A small solar car carries its panel on two thin upright walls, held to the deck by tape only. This part keeps the panel from swaying sideways.

- The deck is flat and level. The panel's flat underside meets it at the nose and rises toward the tail at 16.5 degrees.
- The part stands 219.5 mm behind that meeting line, where the panel is 65 mm above the deck.
- The inner faces of the two walls are 90 mm apart.
- A push at the panel's rear edge puts 7 N on the part, across the car.
- Deck and panel are thin-skinned polycarbonate board and take no screws.
- It should add next to no mass, and is used outdoors in dry weather.
- 10,000 a year, for a cheap product.

The load runs across the car, so a thin sheet standing across it carries the push in its own plane. White card 0.5 mm thick is enough: 7 N over 90 x 0.5 mm is 0.16 MPa in shear, and the height of 65 mm adds at most 0.7 MPa in bending. A steel-rule die cuts the blank, and two folds turn it into a Z.

The sheet takes the full 90 mm between the walls. The screws that the board can't hold are replaced by glue, and the two flanges give it area. Each is 12 mm long from its corner. The lower one lies flat on the deck and points to the nose. The upper one points to the tail and rises at 16.5 degrees, so it lies flat against the panel. After the bend, about 11 mm of flange is left to glue, or roughly 970 mm² at each end.

The folds have an inside radius of 1 mm, twice the card's thickness.

The part in OpenSCAD (millimetres):

```openscad
/*
Cross prop. z = 0 is the deck, x = 0 the middle of the upright sheet; x runs toward the tail, y across the car.

HINGE_Y and PROP_Y are places along the car, from the deck's nose edge; WEDGE_X is from the car's middle to a wall's outer face.
*/

$fn = 96;

SLOPE = 16.5;
HINGE_Y = 0.5;  // where the panel's lower edge meets the deck
WEDGE_X = 46;
WEDGE_T = 1;
// ties the panel to the deck against swaying sideways
PROP_T = 0.5;
PROP_R = 1;
PROP_Y = 220;
PROP_FLANGE = 12;
PROP_W = 2 * (WEDGE_X - WEDGE_T);
SIN = sin(SLOPE);
COS = cos(SLOPE);
TAN = tan(SLOPE);

// From the deck up to the panel's underside.
function headroom(y) = (y - HINGE_Y) * TAN;

PROP_H = headroom(PROP_Y) - PROP_T / 2 / COS;
PROP_LINE = [
    [-PROP_FLANGE, PROP_T / 2],
    [0, PROP_T / 2],
    [0, PROP_H],
    [PROP_FLANGE * COS, PROP_H + PROP_FLANGE * SIN]
];

function heading(a, b) = atan2(b[1] - a[1], b[0] - a[0]);
function ahead(angle) = [cos(angle), sin(angle)];
function left(angle) = [-sin(angle), cos(angle)];

// The arc that rounds corner b, shifted to the left of the line by shift.
function bend(a, b, c, radius, shift) =
    let (
        start = heading(a, b),
        turn = heading(b, c) - start,
        r = sign(turn) * radius,
        centre = b - radius * tan(abs(turn) / 2) * ahead(start) + r * left(start),
        steps = ceil($fn * abs(turn) / 360)
    )
    [for (i = [0:steps]) centre + (shift - r) * left(start + turn * i / steps)];

// One face of the strip, from the line's start to its end.
function side(line, radius, shift) =
    let (n = len(line) - 1)
    concat(
        [line[0] + shift * left(heading(line[0], line[1]))],
        [for (i = [1:n - 1]) each bend(line[i - 1], line[i], line[i + 1], radius, shift)],
        [line[n] + shift * left(heading(line[n - 1], line[n]))]
    );

function reversed(points) = [for (i = [len(points) - 1:-1:0]) points[i]];

// The section of a strip along its middle line; radius is that of the middle line.
module bent_section(line, thickness, radius) {
    polygon(concat(
        side(line, radius, -thickness / 2),
        reversed(side(line, radius, thickness / 2))
    ));
}

module prop() {
    rotate([90, 0, 0])
        linear_extrude(height = PROP_W, center = true)
            bent_section(PROP_LINE, PROP_T, PROP_R + PROP_T / 2);
}

prop();
```
